Design the lower of two parallel links that carry a rover's wheel unit. Its pivots are 335 mm apart. At the outer one it straddles a housing 68 mm wide, held by a 6 mm pin with 90 mm under its head; at the body it runs between lugs, with 34 to 46 mm from the middle free on each side. All four pivot holes take bushes of 8 mm outside diameter with 1 mm flanges on the inner side. The housing's back stands 9 mm behind the pin, and the link swings from 15 degrees above level to 45 below. At worst the outer end is pushed sideways with 372 N. Two 6 mm cables must be tied along it. Four are needed a year, for dry, sandy ground.

The side load decides the form. Two separate bars would fold over like a loose parallelogram, so the link is a ladder: two rails joined by two rungs, milled from one plate of 7075.

The rails stand 70.4 mm apart. With a 1 mm flange on each side, that leaves 0.2 mm a side at the 68 mm housing. Across the outside the link measures 89.8 mm, just inside the 90 mm pin, so the nut cannot squeeze it.

The rungs are 22 mm wide, centred 42 mm from the pivots. Their near edge is 31 mm from the pin, which clears the housing's back at 45 degrees. Between them 229 mm is open. Each rail, 9.7 x 12 mm, bends with 186 N x 114.5 mm = 21.3 N m, or 113 MPa. Corners of 3.5 mm radius ease the stress and suit the cutter. Cables are tied under the rails.

CAD program (build123d, mm):

```python
"""Lower link."""

from build123d import *

CORE = 4.2
LINK = 335
LINK_H = 12
LINK_GAP, RUNG_W, RUNG_AT, PIN_L = 70.4, 22, 42, 90
LINK_W = PIN_L - 0.2
RUNG_FILLET = 3.5
BUSH_D = 8
CLEVIS_SCREW = 22.5
CLEVIS_THREAD, CLEVIS_DRILL = 8.3, 9.6
EYE_ALONG = LINK - RUNG_AT
RUNGS = [(x - RUNG_W / 2, x + RUNG_W / 2) for x in (RUNG_AT, LINK - RUNG_AT)]
CLEVIS_HOLES = [(EYE_ALONG, s * CLEVIS_SCREW) for s in (-1, 1)]
upper = False

with BuildPart() as link:
    with BuildSketch(Plane.XZ), Locations((LINK / 2, 0)):
        SlotCenterToCenter(LINK, LINK_H)
    extrude(amount=LINK_W / 2, both=True)
    with BuildSketch():
        for x0, x1 in ((-RUNG_AT, RUNGS[0][0]), (RUNGS[0][1], RUNGS[1][0]), (RUNGS[1][1], LINK + RUNG_AT)):
            with Locations(((x0 + x1) / 2, 0)):
                RectangleRounded(x1 - x0, LINK_GAP, RUNG_FILLET)
    extrude(amount=LINK_H, both=True, mode=Mode.SUBTRACT)
    with Locations(Plane.XZ), Locations((0, 0), (LINK, 0)):
        Hole(BUSH_D / 2)
    if upper:
        with Locations(Plane.XY.offset(LINK_H / 2)), Locations(*CLEVIS_HOLES):
            CounterBoreHole(CORE / 2, 2.5, CLEVIS_THREAD, CLEVIS_DRILL)  # M5 threads, which only the upper link has

result = link.part
```
